A driverless warehouse vehicle has a deck that rests on a square-tube rail. Near each corner the rail needs support from the vehicle's side wall, and this part gives it.

- Datum: the wall's inner face and the rail's underside.
- The rail is 20 mm wide. Its near face is 17 mm from the wall, its far face 37 mm.
- The wall is 5 mm steel plate, and its top edge is 3 mm above the rail's underside.
- Wall and rail are both mild steel and belong to one welded frame.
- Load: 500 N down on the rail, from somebody leaning on the deck.
- Nothing may stand above the rail's underside.
- 400 a year.

The rail runs beside the wall with a 17 mm gap, so the part is a small cantilever. A flat gusset on edge does this with no bend: 5 mm S235, laser cut, and welded to both, as they are the same steel.

It reaches 37 mm from the wall, so the rail rests on it over its full width. The bending moment grows towards the wall, and so does the depth: 6 mm at the tip, 25 mm at the root. With 500 N at the rail's middle, 27 mm out, the root sees 500 x 27 / (5 x 25² / 6) = 26 MPa, which leaves plenty for the weld. The top edge is straight and level, and sets the rail's height while it is welded.

The part in CadQuery (millimetres):

```python
"""Rail bracket. From a side frame's end, under the top rail.

x is counted from the vehicle's middle, and the wall's inner face lies at x = 340; y points up from the rail's underside.
"""

import cadquery as cq

HALF_W = 348
SKIN_T = 3
RAIL_X = 313
SIDE_FRAME_T = 5
FRAME_X = HALF_W - SKIN_T - SIDE_FRAME_T
RAIL = 20
RAIL_BRACKET_T = 5
RAIL_BRACKET_H = 25

inner = RAIL_X - RAIL / 2
result = (
    cq.Workplane("XY")
    .polyline([(inner, 0), (inner, -6), (FRAME_X, -RAIL_BRACKET_H), (FRAME_X, 0)])
    .close()
    .extrude(RAIL_BRACKET_T)
)
```
